This is the hand lever of a cabinet door lock, 3,000 a year. Folded, it lies in a recess 27 mm wide that ends 141 mm below its cross pin; the recess floor is 3 mm out from the door's face, and the lever may stand out 25 mm at most. Unlocked, it springs out 30 degrees about the cross pin and then turns a spindle.

Positions run from the 3 mm cross pin, which is pressed into the lever 12.5 mm out from the door's face. The spindle's axis is 7 mm below the pin. Its two lugs, 18.4 mm over their outer faces, stand inside the lever, and its flange, 6.5 mm out from the face, must stop the lever at 30 degrees. An 8 mm coil spring of 0.9 mm wire pushes on the lever at the spindle's axis, 17 mm out. A half cylinder to DIN 18252, 40 mm long, sits 95 mm below the pin with its outer end 19 mm out. Its M5 side screw is 114 mm below the pin and 30 mm behind that end. The hand may pull 150 N at the tip.

Pulled outward with 150 N, the lever pries on its short upper end: 150 x 123 / 13 gives about 1.4 kN where it lands on the spindle's flange. That calls for metal, and the hollow shape with a cylinder seat calls for casting. So it is die cast in zinc, drilled for pin and screw, tumbled and powder coated.

The body is 137 mm long, 24 wide and 11.5 deep, narrowing toward the tip. It stands 19 mm out from the door and leaves 18 mm below its tip for a finger. Inside it is cored to side walls of 2.5 mm and a face of 2 mm. The core is 19 mm wide, which takes the lugs with about 0.3 mm a side. A small peg centres the spring.

The back of the upper end is cut at 30 degrees, so that it lands flat on the flange. The cylinder's opening has 0.4 mm of play. Its screw lies deep behind the door's face, so a 3.6 mm thick ear reaches back beside the cylinder to hold it.

The part in FreeCAD (millimetres):

```python
"""Handle lever. The origin lies on the door's face, 57 mm below the cross pin; y points up, and z into the cabinet."""

import math

import FreeCAD as App
import Part
from FreeCAD import Vector

DRAFT = 1
SPINDLE_Y = 50
FLANGE_Z, LEVER_Z, LEVER_FACE, LEVER_W, LEVER_ENDS = -6.5, -7.5, -19, 24, (-66.5, 70.5)
PIVOT_Y, PIVOT_Z, PIVOT_D, SWING = SPINDLE_Y + 7, -12.5, 3, 30
SPRING_D = 8
SPRING_WIRE = 0.9
CYLINDER_Y = -38
BIT_Z = LEVER_FACE + 30
CYLINDER_SCREW_Y = CYLINDER_Y - 19


def both_sides(edge):
    return [(-x, y) for x, y in reversed(edge)] + edge


def narrowing(height, draft):
    return abs(height) * math.tan(math.radians(draft))


def peg(d, base, height, draft=DRAFT):
    return Part.makeCone(
        d / 2, d / 2 - narrowing(height, draft), abs(height), base, Vector(0, 0, height)
    )


def directions(points, i):
    """Unit vectors into and out of a point of a closed outline."""
    before = (points[i] - points[i - 1]).normalize()
    after = (points[(i + 1) % len(points)] - points[i]).normalize()
    return before, after


def outward(direction):
    """Outward normal of an edge; outlines run counterclockwise."""
    return Vector(direction.y, -direction.x, 0)


def rounded(points, radius):
    """Centres of the arcs that round the corners of a convex polygon."""
    corners = [Vector(x, y, 0) for x, y in points]
    centres = []
    for i, corner in enumerate(corners):
        before, after = directions(corners, i)
        normals = outward(before) + outward(after)
        centres.append(corner - normals * (radius / (1 + before.dot(after))))
    return centres


def outline(centres, radius, z):
    """Closed wire of arcs about the centres, joined by tangent lines."""
    lift = Vector(0, 0, z)
    edges = []
    for i, centre in enumerate(centres):
        before, after = directions(centres, i)
        following = centres[(i + 1) % len(centres)]
        start = centre + outward(before) * radius + lift
        middle = centre + (before - after).normalize() * radius + lift
        end = centre + outward(after) * radius + lift
        edges.append(Part.Arc(start, middle, end).toShape())
        edges.append(Part.LineSegment(end, following + outward(after) * radius + lift).toShape())
    return Part.Wire(edges)


def tapered(centres, radius, height, draft=DRAFT):
    """Drafted block that starts at LEVER_Z."""
    base = outline(centres, radius, LEVER_Z)
    end = outline(centres, radius - narrowing(height, draft), LEVER_Z + height)
    return Part.makeLoft([base, end], True, True)


def fillet_lowest(solid, radius):
    lowest = min(solid.Faces, key=lambda face: face.CenterOfMass.z)
    return solid.makeFillet(radius, lowest.Edges)


def cylinder_profile(play, depth):
    """DIN 18252: 17 across the plug, 10 across the web, 33 high."""
    plug = peg(17 + play, Vector(0, CYLINDER_Y, LEVER_Z), depth, DRAFT / 2)
    reach = (25 - 10) / 2
    web = tapered(
        [Vector(0, CYLINDER_Y - 12 - reach, 0), Vector(0, CYLINDER_Y - 12 + reach, 0)],
        (10 + play) / 2,
        depth,
        DRAFT / 2,
    )
    return plug.fuse(web).removeSplitter()


def lever_hull():
    corners = both_sides([(9.5, LEVER_ENDS[0]), (LEVER_W / 2, CYLINDER_Y), (LEVER_W / 2, LEVER_ENDS[1])])
    return fillet_lowest(tapered(rounded(corners, 3), 3, LEVER_FACE - LEVER_Z), 2)


def screw_ear():
    height = BIT_Z + 5.5 - LEVER_Z
    sections = []
    for z, inset in ((LEVER_Z, 0), (LEVER_Z + height, narrowing(height, DRAFT / 2))):
        x, y = 3.6 / 2 - inset, 13 / 2 - inset
        corners = [(-x, -y), (x, -y), (x, y), (-x, y), (-x, -y)]
        sections.append(Part.makePolygon([Vector(7 + dx, CYLINDER_SCREW_Y + dy, z) for dx, dy in corners]))
    return Part.makeLoft(sections, True, True)


def lever_casting():
    neck, tail = CYLINDER_Y + 11, LEVER_ENDS[1] - 2
    corners = both_sides([((LEVER_W - 5) / 2, neck), ((LEVER_W - 5) / 2, tail)])
    pocket = fillet_lowest(tapered(rounded(corners, 1.5), 1.5, LEVER_FACE - LEVER_Z + 2), 0.8)
    # ear for the cylinder's screw
    ear = screw_ear()
    # seats the spring
    seat = peg(SPRING_D - 2 * SPRING_WIRE - 0.6, Vector(0, SPINDLE_Y, LEVER_FACE + 2), 2.5, 10)
    # the heel lands on the spindle
    heel = Part.makeBox(2 * LEVER_W, 40, 20, Vector(-LEVER_W, -20, FLANGE_Z - PIVOT_Z))
    heel.rotate(Vector(0, 0, 0), Vector(1, 0, 0), -SWING)
    heel.translate(Vector(0, PIVOT_Y, PIVOT_Z))
    return (
        lever_hull()
        .cut(pocket)
        .fuse(ear)
        .cut(cylinder_profile(0.4, LEVER_FACE - LEVER_Z))
        .fuse(seat)
        .cut(heel)
    )


pivot_hole = Part.makeCylinder(
    PIVOT_D / 2, LEVER_W, Vector(-LEVER_W / 2, PIVOT_Y, PIVOT_Z), Vector(1, 0, 0)
)
screw_hole = Part.makeCylinder(
    5.3 / 2, LEVER_W, Vector(-LEVER_W / 2, CYLINDER_SCREW_Y, BIT_Z), Vector(1, 0, 0)
)

result = lever_casting().cut(pivot_hole).cut(screw_hole).removeSplitter()
Part.show(result)
```
